Each wheel drive of our carrier needs a permanent label with its type, serial number and oil filling. It goes on the drive's outer cover, which turns with the wheel at up to 48 rpm and is regularly caked in mud and hosed down.

The cover is a steel disc with a flat face of 154 mm diameter, 15 mm thick, with oil behind it. An oil plug of 26 mm diameter sits in the centre, and a second one 54 mm from the centre. The side opposite the second plug is free. Keep clear of the centre plug, so that a key and a rag get round it, and stay inside the cover's edge.

The label carries no load, but it must survive scraping stones and a pressure washer. 300 a year.

Glue wouldn't last under a pressure washer and scraping stones, so the label is a metal plate held mechanically: 0.8 mm aluminium 5052, laser-cut and painted. It can't rust under scratches.

It measures 30 x 66 mm, with its long side across the radius and its middle 50 mm from the cover's centre. Its outer corners are then 73 mm out, inside the 77 mm edge, and 22 mm stay free beside the centre plug.

Two holes of 2.5 mm, 56 mm apart, take 2 mm grooved pins driven into blind holes, so the cover stays oil-tight. The half millimetre of play lets both pins go in although the holes are drilled separately, and a 3.5 mm head still covers each hole. Corners have a 1 mm radius.

Stones would scrape off print along with the paint, so type, serial number and oil filling are engraved through the paint, 0.3 mm deep and in letters 4 mm high. That leaves 0.5 mm of metal under them, and they stay legible when the paint is gone. Three rows of 15 characters run along the plate. They are 50.2 mm long, and the pins' heads leave 52.5 mm between them.

The captions are the same on every plate. The ten noughts after each only keep room: the drive's own values are engraved in their place. The drive's designer is asked for the type and the oil filling, in at most ten characters each; the serial number comes with each drive.

The part in build123d (millimetres):

```python
"""Data plate."""

from math import cos, radians, sin
from build123d import *

DATA_PLATE = (30, 66, 0.8)
RIVET_PITCH = 56
RIVET_D = 2
MARKING = ("TYPE 0000000000", "S/N  0000000000", "OIL  0000000000")  # the noughts keep room: each drive's own values are engraved in their place
MARKING_DEPTH, LETTER, STROKE, LETTER_PITCH, ROW_PITCH = 0.3, (2.6, 4), 0.6, 3.4, 7
LETTER_LINES = {"T": "79 82", "Y": "752 95", "P": "17964", "E": "9713 46", "S": "974631", "/": "19", "N": "1739", "O": "17931", "I": "82", "L": "713", "0": "17931"}  # from key to key of a number pad, with 1 at the bottom left


def polar(count, pcd, start=0):
    return [(pcd / 2 * cos(a), pcd / 2 * sin(a)) for a in (radians(start + 360 * k / count) for k in range(count))]


DATA_PLATE_HOLES = polar(2, RIVET_PITCH, 90)
CUT = Mode.SUBTRACT


def circles(places, d, plane=Plane.XY):
    with BuildSketch(plane) as sketch:
        with Locations(*places):
            Circle(d / 2)
    return sketch.sketch


def oblong(size, r=0, at=(0, 0), plane=Plane.XY):
    with BuildSketch(plane) as sketch:
        with Locations(at):
            RectangleRounded(*size[:2], r) if r else Rectangle(*size[:2])
    return sketch.sketch


def letter(sign):
    """One character, of straight strokes."""
    wide, high = (size - STROKE for size in LETTER)
    key = lambda k: Vector(((int(k) - 1) % 3 - 1) * wide / 2, ((int(k) - 1) // 3 - 1) * high / 2)
    with BuildSketch() as sketch:
        for line in LETTER_LINES[sign].split():
            for a, b in zip(line, line[1:]):
                way = key(b) - key(a)
                corner = 0 if way.X and way.Y else STROKE  # upright and level strokes fill the corners
                with Locations(Plane(origin=key(a) + way / 2, x_dir=way, z_dir=(0, 0, 1)).location):
                    Rectangle(way.length + corner, STROKE)
    return sketch.sketch


def marking():
    """The rows of characters, along the plate's long side on its outer face."""
    middle, centre = (len(MARKING[0]) - 1) / 2, (len(MARKING) - 1) / 2
    with BuildSketch(Plane.XY.offset(DATA_PLATE[2])) as sketch:
        add([Rot(0, 0, 90) * Pos((k - middle) * LETTER_PITCH, (centre - row) * ROW_PITCH, 0) * letter(sign)
             for row, text in enumerate(MARKING) for k, sign in enumerate(text) if sign != " "])
    return sketch.sketch


with BuildPart() as part:
    extrude(oblong(DATA_PLATE, 1), DATA_PLATE[2])
    extrude(circles(DATA_PLATE_HOLES, RIVET_D + 0.5), DATA_PLATE[2], mode=CUT)
    extrude(marking(), MARKING_DEPTH, both=True, mode=CUT)  # engraved after painting

result = part.part
```
